A depth gauge's steel beam carries a capacitive scale strip, 202 × 12.4 mm, and this part covers it and gives a reading to 1 mm when the power is off. Measured from the strip's outer end, the reading head's straight end stands at 6.5 mm for zero depth and at 156.5 mm for 150 mm; two M1.6 screws pass through at 2.8 mm, 4 mm either side of the centre line, and a stop plate hides the first 5.3 mm. Only 0.2 mm, adhesive included, remains up to the beam's surface, the sensor reads through the part from as little as 0.14 mm above it, and a felt wiper rubs it at every stroke in a dusty shop; 4,000 are needed a year.

The sensor must see through the cover, so it is an insulator: white polyester film, 0.2 mm thick with its adhesive. It takes the strip's full 202 × 12.4 mm and finishes flush with the steel.

There are 151 ticks at 1 mm, the first at 6.5 mm, so the head's end reads the depth directly. They start from one long edge and are 1.7 mm long, with 2.6 mm at the fives and 4.8 mm at the tens, so that a user can count without numerals.

The ticks are laser engraved, 0.3 mm wide and 0.05 mm deep. Lying below the surface, they wear less under the felt, and three quarters of the thickness remains under them. Plain white polyester engraves pale, so bare ticks would hardly show: they are filled with black ink, non-conductive so that the sensor still sees through, and the surface is wiped clean. The outline is cut after engraving and filling. Two 1.8 mm holes clear the M1.6 screws.

The part in CadQuery (millimetres):

```python
"""Scale cover."""

import cadquery as cq

FACE_X = 219.5
CHANNEL_L = FACE_X - 14.5
CHANNEL_R = 3
SCALE_L, SCALE_W = CHANNEL_L - CHANNEL_R, 12.4
COVER_T = 0.2  # with its adhesive
TICK_X, TICK_W, TICK_D = 6.5, 0.3, 0.05  # as wide as the laser's engraved line; filled with black, non-conductive ink
TICKS = [(TICK_X + i, 1.7 if i % 5 else 2.6 if i % 10 else 4.8) for i in range(151)]
STOP_X = 2.8
STOP_HOLES = [(0, -4), (0, 4)]
STOP_CLEAR = 1.8


def scale_layer(thickness):
    return (
        cq.Workplane("XY")
        .box(SCALE_L, SCALE_W, thickness, centered=(False, True, False))
        .faces(">Z")
        .workplane(origin=(STOP_X, 0, 0))
        .pushPoints(STOP_HOLES)
        .hole(STOP_CLEAR)
    )


cover = scale_layer(COVER_T)
for length in sorted({long for _, long in TICKS}):
    ticks = (
        cq.Workplane("XY", origin=(0, 0, COVER_T))
        .pushPoints([(x, (SCALE_W - long) / 2) for x, long in TICKS if long == length])
        .rect(TICK_W, length)
        .extrude(-TICK_D)
    )
    cover = cover.cut(ticks)

result = cover
```
